Forty-eight disposable tips have to be pushed off their nozzles by a drive that gives about 180 N, part of which goes into seals and springs. Some tips hold with 19 N. Design the piece that touches them.

The nozzles are 2.8 mm in diameter and stand 4 × 12 at 4.5 mm pitch; their centre is the datum. Each tip has a flat rim, 3.6 mm across. The rims lie 6.8 mm below the flat underside of a 1.2 mm brass carrier plate. The carrier is 30 mm wide and bears your piece beneath it. Two rods, 35 mm either side of the datum along the rows of twelve, push it straight down by up to 7.5 mm. A tip is loose once it has moved about 0.7 mm.

Thin contact fingers around the nozzles leave a space of 19.4 × 55.4 mm down to 4.5 mm below the carrier's underside; further down they lean in. Sample liquid may splash it. 200 a year, one in each machine.

All 48 tips at once could need 48 × 19 = 912 N, so they have to come off in groups. Eight take 152 N, which leaves the drive a little for its seals and springs.

The underside is therefore stepped. The two end rows of four are 3.8 mm thick, and each pair of rows further in is 0.4 mm thinner, down to 1.8 mm in the middle. Working from both ends inwards keeps the push central. But the steps as drawn are too small. When the next eight are met, the last have moved only 0.4 of their 0.7 mm. If their hold falls evenly, they still take 152 × 0.3 / 0.7 = 65 N, and the drive needs 217 N; if it falls with the square, they take 28 N, and the whole 180 N is gone before seals and springs. Sixteen tight tips in neighbouring groups can therefore stall it. Before the piece is made, the steps must grow to 0.7 mm and run the other way: 4.5 mm thick at the two middle rows, down to 1.0 mm at the end rows. Then each eight are loose when the next are met, and the push stays central. The middle must not be the thin part: 152 N there bends piece and carrier between the rods with 76 × 32.75 = 2490 N mm. With 1.0 mm of brass under the carrier that is some 360 MPa between the holes, and half-hard free-cutting brass yields at about 310. At the end rows it is only 76 × 10.25 = 780 N mm, or about 110 MPa.

The first rims are met after 3.0 mm and the last after 5.0 mm. All are loose by 5.7 mm, inside the 7.5 mm. With the 0.7 mm steps these become 2.3, 5.8 and 6.5 mm, still inside it.

The holes are 3.0 mm: 0.1 mm clear of the nozzle all round, with 0.3 mm of rim to push on. Free-cutting brass suits 48 small holes and the steps, and it solders to the carrier. Nickel plating protects it from splashes.

CAD program (FreeCAD, mm):

```python
"""Stripper."""

import FreeCAD as App
import Part
from FreeCAD import Vector

UP = Vector(0, 0, 1)


def grid(xs, ys, zs):
    return [(x, y, z) for x in xs for y in ys for z in zs]


def both(size, middle=0):
    return middle - size, middle + size


WELL_PITCH = 4.5
NOZZLES = grid([WELL_PITCH * (k - 1.5) for k in range(4)], [WELL_PITCH * (k - 5.5) for k in range(12)], [0])
NOZZLE_D = 2.8
STRIPPER_T = 3.8
STRIPPER_STEP = 0.4
STRIPPER_STEPS = 6


def at_height(points, z):
    return [(x, y, z) for x, y, _ in points]


def block(xs, ys, zs):
    corner = Vector(min(xs), min(ys), min(zs))
    return Part.makeBox(abs(xs[1] - xs[0]), abs(ys[1] - ys[0]), abs(zs[1] - zs[0]), corner)


def holes(points, d, depth, face=UP):
    """Holes sunk from points on a face that looks the given way."""
    return [Part.makeCylinder(d / 2, depth, Vector(*p), face * -1) for p in points]


def make_plate(width, height, t, r=3):
    plate = block(both(width / 2), both(height / 2), (0, t))
    corners = [e for e in plate.Edges if e.BoundBox.ZLength > t / 2]
    return plate.makeFillet(r, corners)


stripper = make_plate(4 * WELL_PITCH + 0.8, 12 * WELL_PITCH + 0.8, STRIPPER_T, 2)
for k in range(1, STRIPPER_STEPS):  # eight tips come off at a time
    stripper = stripper.cut(
        block(both(4 * WELL_PITCH), both((STRIPPER_STEPS - k) * WELL_PITCH), (0, k * STRIPPER_STEP))
    )
stripper = stripper.cut(holes(at_height(NOZZLES, STRIPPER_T), NOZZLE_D + 0.2, STRIPPER_T))

result = stripper.removeSplitter()
Part.show(result)
```
